A drive box 55 mm long and 88 mm high sits against the upright end plate of a linear stage, and this part closes its top and the side towards that plate. Front and back panels cover its edges at y -40.5 and 32.5 mm from the stage's centreline. At the foot, the box's floor is drawn to the end plate with 1.5 mm left between them, by M3 screws at y -4 and 16, height 17 mm; 3 mm dowels cross at y -12 and 16, height 4 mm. Leads pass through a grommet at y -20.5, height 18.5 mm, whose flange is 21 mm across and 1.5 mm thick. At the far end a wall 86.5 mm high has M2.5 threads, their mouths countersunk to 3 mm, at y ±26, 3.4 mm from the box's end. It must conduct to earth. Annual quantity: 200.

Top and inner side meet at one edge, so a single bend makes both: 5052-H32 sheet, 1.5 mm thick and 73 mm wide, laser-cut and bent to a 1.5 mm inside radius. 5052 takes that bend without cracking, and a passivated surface still conducts.

The upright side needs no screws of its own. It fills the 1.5 mm between floor and end plate, and the floor's two M3 screws clamp it there. Its holes only have to let things by: 3.4 mm for screws and dowels, and 22 mm for the grommet, whose flange lies within the sheet's thickness.

At the other end two countersunk M2.5 screws hold the top to the wall. Their heads are deeper than the sheet, so the holes open to 3.6 mm and the heads reach through into the wall.

The part in CadQuery (millimetres):

```python
"""Box hood. The box's top and its skirt, which is clamped between the floor and the end plate."""

import cadquery as cq


def row(count, pitch, middle=0):
    """Evenly spaced places about a middle."""
    return [middle + (k - (count - 1) / 2) * pitch for k in range(count)]


CLEARANCE = {2.5: 2.9, 3: 3.4, 4: 4.5}
SUNK_HEAD = {2.5: 5.6, 3: 6.72}  # ISO 10642
END_DOWELS = [(-12, 4), (16, 4)]  # y, z
GROMMET_Y = -20.5
GROMMET_Z = 18.5
GROMMET_D = 21
BOX_L, BOX_FRONT, BOX_REAR, BOX_H = 55, -42, 34, 88
SKIN_T = 1.5
SKIN_R = 1.5
INSIDE_FRONT = BOX_FRONT + SKIN_T
INSIDE_REAR = BOX_REAR - SKIN_T
INSIDE_TOP = BOX_H - SKIN_T
HOOD_INSET = 3.4
HOOD_SCREWS = row(2, 52)
SKIN_HOLE = 3.6
SKIRT_PIN_HOLE, SKIRT_GROMMET_HOLE = 3.4, GROMMET_D + 1
FOOT_SCREWS = row(2, 20, 6)
FOOT_SCREW_Z = 17

SKIRT_HOLES = [(y, FOOT_SCREW_Z, CLEARANCE[3]) for y in FOOT_SCREWS] + [(y, z, SKIRT_PIN_HOLE) for y, z in END_DOWELS] + [
    (GROMMET_Y, GROMMET_Z, SKIRT_GROMMET_HOLE)]  # y, z, diameter
HOOD_HOLES = [(HOOD_INSET - BOX_L, y) for y in HOOD_SCREWS]

hood = (
    cq.Workplane("XZ", origin=(0, INSIDE_FRONT, 0))
    .moveTo(-BOX_L, INSIDE_TOP)
    .lineTo(-SKIN_T - SKIN_R, INSIDE_TOP)
    .tangentArcPoint((-SKIN_T, INSIDE_TOP - SKIN_R), relative=False)
    .lineTo(-SKIN_T, 0)
    .lineTo(0, 0)
    .lineTo(0, BOX_H - SKIN_R - SKIN_T)
    .tangentArcPoint((-SKIN_R - SKIN_T, BOX_H), relative=False)
    .lineTo(-BOX_L, BOX_H)
    .close()
    .extrude(-(INSIDE_REAR - INSIDE_FRONT))
)
for y, z, d in SKIRT_HOLES:
    hood = hood.copyWorkplane(cq.Workplane("YZ")).pushPoints([(y, z)]).hole(d, SKIN_T)
hood = (
    hood.copyWorkplane(cq.Workplane("XY", origin=(0, 0, BOX_H)))
    .pushPoints(HOOD_HOLES)
    .cskHole(SKIN_HOLE, SUNK_HEAD[2.5], 90, SKIN_T)
)

result = hood
```
